- Fixed to the inner side of a toy's walking leg, it gives two links their pivots, one on each side of the leg's line.
- Datum: where the leg's line crosses the line through the two pivots; "down" is towards the foot.
- Leg: holes every 8 mm along its line, from the datum down. Two tight 4.8 mm pins fix the beam to it.
- Links: pivot pins at 8 mm on each side of the datum. The links pull on them 16 mm outboard of the beam's middle plane.
- A gear of 12.7 mm tip radius turns above, in the same plane. Its centre comes as close as 18.3 mm to the pivots' line.
- Thickness: 8.2 mm between the leg and the toy's body.
- Design load: 25 N along one link, rising at 50 to 63°, when the legs are held; the pull can be higher near the ends of a stroke.
- Indoors, 40,000 a year.

Three holes across and two more down the leg's line make a T. The bar carries the links at its ends, and the stem lets the fixing pins sit 16 mm apart, so a pull on one link cannot twist the beam round a single pin.

The arms are 7.4 mm wide. The bar's edge is therefore 18.3 − 3.7 = 14.6 mm from the gear's centre and clears the teeth by 1.9 mm. At 7.8 mm thick, the beam fits its gap with 0.2 mm on each side.

The link's 25 N has an upright part of about 22 N, 8 mm from the middle. In the beam's own plane that gives 22 × 8/46 = 4 MPa at the middle hole. The 16 mm offset also twists the bar with 22 × 16 = 350 N mm, which is to be tested.

It is injection moulded and drawn along its holes. Pockets 2.8 mm deep from both faces leave a 2.2 mm web between the holes, so no thick lumps sink. Straight pocket walls would drag on the mould, so they have the same 0.5° of draft as the outer walls, which narrows each pocket's floor by 0.02 mm a side. Each hole has counterbores for the pins' collars and lips.

The model, in FreeCAD:

```python
"""T beam. The origin is the datum, at mid-thickness; +x points down, towards the foot, and the holes run along z.

The cross bore for an axle is not used in this beam."""

import math
import FreeCAD as App
import Part
from FreeCAD import Vector

PITCH = 8
DRAFT, ROUND_DRAFT = 0.5, 0.8  # on flat walls and on round cores
HOLE_D = 4.9
BORE_D, BORE_H = 6.2, 0.8  # counterbore
BEAM_W, BEAM_T = 7.4, 7.8
POCKET_W, POCKET_H, POCKET_RING = 5, 2.8, 7.3
LEAN = math.tan(math.radians(ROUND_DRAFT))

X, Z = Vector(1, 0, 0), Vector(0, 0, 1)


def turned(points, angle=360):
    """A solid of revolution about z from (radius, z) corners."""
    corners = [Vector(r, 0, z) for r, z in points]
    return Part.Face(Part.makePolygon(corners + corners[:1])).revolve(Vector(), Z, angle)


def pin_hole():
    """A hole for a standard pin along z, with the counterbores that take its collar and lip."""
    end, floor = BEAM_T / 2, BEAM_T / 2 - BORE_H
    half = [(HOLE_D / 2 + floor * LEAN, floor), (BORE_D / 2 - BORE_H * LEAN, floor), (BORE_D / 2, end), (0, end)]
    return turned([(HOLE_D / 2, 0), *half, *[(r, -z) for r, z in reversed(half)]])


def bar(length):
    """A straight length of beam along +x, drafted both ways from mid-thickness."""
    edge, end = BEAM_W / 2, BEAM_T / 2
    narrow = edge - end * math.tan(math.radians(DRAFT))
    section = [(edge, 0), (narrow, end), (-narrow, end), (-edge, 0), (-narrow, -end), (narrow, -end)]
    corners = [Vector(0, y, z) for y, z in section]
    return Part.Face(Part.makePolygon(corners + corners[:1])).extrude(Vector(length, 0, 0))


def round_end():
    """The half-round end of a beam, on the +y side."""
    edge, end = BEAM_W / 2, BEAM_T / 2
    narrow = edge - end * math.tan(math.radians(DRAFT))
    return turned([(0, -end), (narrow, -end), (edge, 0), (narrow, end), (0, end)], 180)


def waist(depth):
    """The outline of a pocket between two rings, with its corners rounded."""
    inset = depth * math.tan(math.radians(DRAFT))
    half, ring, r = POCKET_W / 2 - inset, POCKET_RING / 2 + inset, 0.25 - inset
    # centre of the corner round, and where it meets the ring
    cy = half - r
    cx = PITCH / 2 - math.sqrt((ring + r) ** 2 - cy ** 2)
    a = math.atan2(cy, PITCH / 2 - cx)
    tx, ty = PITCH / 2 - ring * math.cos(a), ring * math.sin(a)
    mid = (math.pi / 2 - a) / 2
    mx, my = cx + r * math.cos(mid), cy + r * math.sin(mid)
    side = PITCH / 2 - ring

    def line(*points):
        return Part.LineSegment(*[Vector(x, y, depth) for x, y in points]).toShape()

    def arc(*points):
        return Part.Arc(*[Vector(x, y, depth) for x, y in points]).toShape()

    return Part.Wire([
        line((-cx, half), (cx, half)),
        arc((cx, half), (mx, my), (tx, ty)),
        arc((tx, ty), (side, 0), (tx, -ty)),
        arc((tx, -ty), (mx, -my), (cx, -half)),
        line((cx, -half), (-cx, -half)),
        arc((-cx, -half), (-mx, -my), (-tx, -ty)),
        arc((-tx, -ty), (-side, 0), (-tx, ty)),
        arc((-tx, ty), (-mx, my), (-cx, half)),
    ])


def placed(shape, x, y, z=0, turn=0):
    return shape.transformed(App.Placement(Vector(x, y, z), App.Rotation(Z, turn)).toMatrix())


holes = [(0, -PITCH), (0, PITCH), (0, 0), (PITCH, 0), (2 * PITCH, 0)]
places = [(0, -PITCH / 2, 90), (0, PITCH / 2, 90), (PITCH / 2, 0, 0), (3 * PITCH / 2, 0, 0)]

# its mouth at z = 0; the draft narrows it towards its floor
pocket = Part.makeLoft([waist(0), waist(POCKET_H)], True, True)

part = placed(bar(2 * PITCH), 0, -PITCH, turn=90).multiFuse([
    bar(2 * PITCH),
    placed(round_end(), 0, PITCH),
    placed(round_end(), 0, -PITCH, turn=180),
    placed(round_end(), 2 * PITCH, 0, turn=-90),
]).removeSplitter()

part = part.cut([placed(pin_hole(), x, y) for x, y in holes])

pockets = []
for side in (1, -1):
    facing = pocket.transformed(App.Placement(Vector(), App.Rotation(X, 90 + 90 * side)).toMatrix())
    pockets += [placed(facing, x, y, side * BEAM_T / 2, turn) for x, y, turn in places]

result = part.cut(pockets)
Part.show(result)
```
